Please design the cross rail that closes the top front of a 460 mm wide indoor cabinet. A second one, turned half round, sits over the rear panel. Datum: middle of the top front edge; x right, y inward, z up.

- Corner posts of 1.2 mm sheet, open on top, fill x 202 to 230 and y 0 to 40 at both ends. Their door stops lie at y 18, end at x ±188 and reach up to z -29.5.
- Side rails begin at y 40.
- The opening starts at z -28. The flush door leaves a 3 mm gap there. The rear panel lies against the plane y 18, with a gap of 1.5 mm.
- The door's upper pivot, 4.8 mm thick, is at (-191.8, 7.2). The door weighs 4 kg and pulls it sideways with about 10 N.
- The 2 kg lid stands on spacers 14 mm in diameter at x ±194, y 30. Its M6 studs pass down through them and take nuts from inside.

Quantity: 3,000 a year.

The rail carries the lid, guides the door's upper pivot and closes what the posts leave open. It is one piece of 1.21 mm steel, laser cut, folded and powder coated with the frame.

From a top flange 40 mm deep the sheet runs 28 mm down the front, 18 mm inward, and 12 mm down again as a lip. The lip lies in the plane of the posts' stops and ends 0.5 mm from each. It overlaps the door by 9 mm and the rear panel by 10.5 mm, so over its length nothing goes straight in through the gap above them. Beyond its ends a slot 14 mm long and 1.5 mm high stays open over each stop, too low for a finger.

The front face is 404 mm wide, to fit between the posts. The top flange is 457.6 mm wide, because it also covers the posts' open tops.

Holes of 7 mm give the lid's M6 studs 1 mm of play, since four must enter together. The 5 mm pivot hole is drilled after folding: its edge is only 2.3 mm from a bend.

The part in build123d (millimetres):

```python
"""Header. Rail over the door and over the rear panel; its top flange closes the posts and carries the lid."""

from math import acos, tan
from build123d import *

SHEET = 1.21
CLEAR = {3: 3.4, 4: 4.5, 5: 5.5, 6: 6.6, 8: 9}
WIDTH, DEPTH = 460, 590
STILE = 28
HEAD = 28
REVEAL, DOOR_LIP = 18, 14  # the posts' door stops: their plane behind the front, and their width
TOP_FLANGE = 40
RAIL_LIP = 12
OPENING_W = WIDTH - 2 * STILE
SPACER_X, SPACER_Y = 194, 265
DOOR_GAP = 3
DOOR_W = OPENING_W - 2 * DOOR_GAP
BUSH_D = 12
PIN_HOLE = 5
HINGE_IN = SHEET + BUSH_D / 2
HINGE_X = HINGE_IN - DOOR_W / 2
SIDES = (-1, 1)


def left_of(heading):
    return Vector(-heading.Y, heading.X)


def folded(plane, points, t, radius=None):
    """Section of sheet that is bent along the points; the metal lies left of their way."""
    line = [Vector(*p) for p in points]
    ways = [(b - a).normalized() for a, b in zip(line, line[1:])]
    with BuildSketch(plane) as section:
        with BuildLine():
            for offset in (0, t):
                here = line[0] + left_of(ways[0]) * offset
                for corner, before, after in zip(line[1:], ways, ways[1:]):
                    outside = before.cross(after).Z > 0
                    setback = ((radius or t) + t * outside) * tan(acos(before.dot(after)) / 2)
                    start = corner - before * setback + left_of(before) * offset
                    Line(here, start)
                    here = corner + after * setback + left_of(after) * offset
                    TangentArc(start, here, tangent=before)
                Line(here, line[-1] + left_of(ways[-1]) * offset)
            for end in (0, -1):
                Line(line[end], line[end] + left_of(ways[end]) * t)
        make_face()
    return section.sketch


channel = [(TOP_FLANGE, 0), (0, 0), (0, -HEAD)]
with BuildPart() as header:
    extrude(folded(Plane.YZ, [*channel, (REVEAL - 2, -HEAD)], SHEET), amount=OPENING_W / 2, both=True)
    extrude(folded(Plane.YZ, [*channel, (REVEAL, -HEAD), (REVEAL, -HEAD - RAIL_LIP)], SHEET), amount=OPENING_W / 2 - DOOR_LIP - 0.5, both=True)
    with Locations((0, TOP_FLANGE, 0)):
        Box(WIDTH - 2 * SHEET, TOP_FLANGE - 3, SHEET, align=(Align.CENTER, Align.MAX, Align.MAX))
    with Locations(*[(s * SPACER_X, DEPTH / 2 - SPACER_Y) for s in SIDES]):
        Hole(CLEAR[6] / 2 + 0.2, SHEET)
    with Locations((HINGE_X, HINGE_IN, -HEAD)):
        Hole(PIN_HOLE / 2, SHEET)

result = header.part
```
